I need the moving half of a folding antenna mount for a racing quadcopter. Datum: the pivot, x along its axis, z up the whip, y to the rear.

The fixed half is a fork with a 4.4 mm gap, 5.6 mm deep below the pivot, its prongs rounded to 2.75 mm about the axis. The pin is a 2 mm screw. Friction comes from two O-rings, 3.5 bore and 1 mm cord, one on each side within the gap, squeezed by a quarter.

The whip is 2.9 mm thick, and its tip is 85 mm from the pivot. A 1.1 mm coaxial lead leaves its lower end with a plug 2 mm across already fitted. The lead must pass the pin and not be nipped when the whip folds.

It should fold at least 90 degrees forward and back. Wind turns it with 0.0034 N m; a blow should fold it, not break it. 20,000 a year.

Two things share a very small space here, the pivot and the lead, so I set the whip 3.5 mm behind the pivot. The lead then runs down just behind the tongue and never touches the pin.

The tongue is 2.9 mm thick, which leaves each ring 0.75 mm for its 1 mm cord. Spigots of 3.7 mm stretch the rings slightly, so they stay on during assembly.

Above the tongue a shoulder 6 mm wide meets the fork after 92 degrees one way and 94 the other, and acts as the stop. The whip is glued into a seat 5.8 mm deep. Under it a slot 2.2 mm wide opens to the rear, so the plug passes through, and the lead has a way out when the whip lies back.

Glass-filled nylon keeps such thin sections stiff. The part is injection moulded, parted across the pivot, with one slide for the seat and one for the slot.

The model, in build123d:

```python
"""Antenna holder. z runs up the whip, x along the pivot."""

from math import radians, tan
from build123d import *

M2_CLEAR = 2.2
DRAFT = 0.7  # degrees, on moulded walls
UP = (Align.CENTER, Align.CENTER, Align.MIN)
WHIP_D = 2.9
WHIP_OFFSET = 3.5
WHIP_SEAT = 7.6
BRACKET_T = 5.5
TONGUE_T, SHOULDER, HOLDER_W, HOLDER_Y, HOLDER_R = 2.9, 3, 6, (-3.4, 6.2), 1.5
SPIGOT_D = 3.7
SPIGOT_H = 0.65
HOLDER_NECK, HOLDER_END, NECK_D, HOLDER_BEADS = 9.4, 13.4, 4.6, [(5.1, 9.9, 11.5), (5.4, 12.2, 13.4)]  # beads: diameter, from, to
COAX_SLOT = 2.2


def lean(height, angle=DRAFT):
    return height * tan(radians(angle))


def middle(span):
    return (span[0] + span[1]) / 2


def length(span):
    return span[1] - span[0]


def coax_slot(reach):
    """Opens the holder to the rear under the whip's seat, so that the lead has a way out when the whip lies back."""
    with BuildPart() as slot:
        with BuildSketch(Plane.XZ.offset(-BRACKET_T / 2).reverse()):
            with Locations((0, -(WHIP_SEAT + SHOULDER - 1) / 2)):
                Rectangle(COAX_SLOT, WHIP_SEAT - SHOULDER + 1)
        extrude(amount=reach, taper=-DRAFT)
    return slot.part


front, neck = HOLDER_Y[0], 2 * (HOLDER_Y[1] - WHIP_OFFSET)
with BuildPart() as holder:
    with BuildSketch(Plane.XY.offset(SHOULDER)):
        with Locations((0, middle(HOLDER_Y))):
            RectangleRounded(HOLDER_W, length(HOLDER_Y), HOLDER_R)
    with BuildSketch(Plane.XY.offset(HOLDER_NECK)):
        with Locations((0, WHIP_OFFSET)):
            RectangleRounded(neck, neck, 2.4)
    loft()
    with BuildSketch(Plane.YZ):  # the front is scooped out
        with BuildLine():
            scoop = RadiusArc((front, SHOULDER + 0.7), (WHIP_OFFSET - neck / 2 - 0.3, HOLDER_NECK), -6)
            Polyline(scoop @ 1, (front, HOLDER_NECK), scoop @ 0)
        make_face()
    extrude(amount=HOLDER_W, both=True, mode=Mode.SUBTRACT)
    with BuildSketch(Plane.YZ):
        Circle(BRACKET_T / 2)
        Rectangle(BRACKET_T, SHOULDER, align=(Align.CENTER, Align.MIN))
    extrude(amount=TONGUE_T / 2, both=True)
    with Locations(Rot(0, 90, 0)):
        Cylinder(SPIGOT_D / 2, TONGUE_T + 2 * SPIGOT_H)
        Hole(M2_CLEAR / 2)
    for d, low, high in ((NECK_D, HOLDER_NECK, HOLDER_END), *HOLDER_BEADS):
        with Locations((0, WHIP_OFFSET, low)):
            Cylinder(d / 2, high - low, align=UP)
    with Locations((0, WHIP_OFFSET, WHIP_SEAT)):
        seat, deep = WHIP_D / 2 + 0.02, HOLDER_END - WHIP_SEAT
        Cone(seat, seat + lean(deep), deep, align=UP, mode=Mode.SUBTRACT)
    add(coax_slot(HOLDER_W), mode=Mode.SUBTRACT)

result = holder.part
```
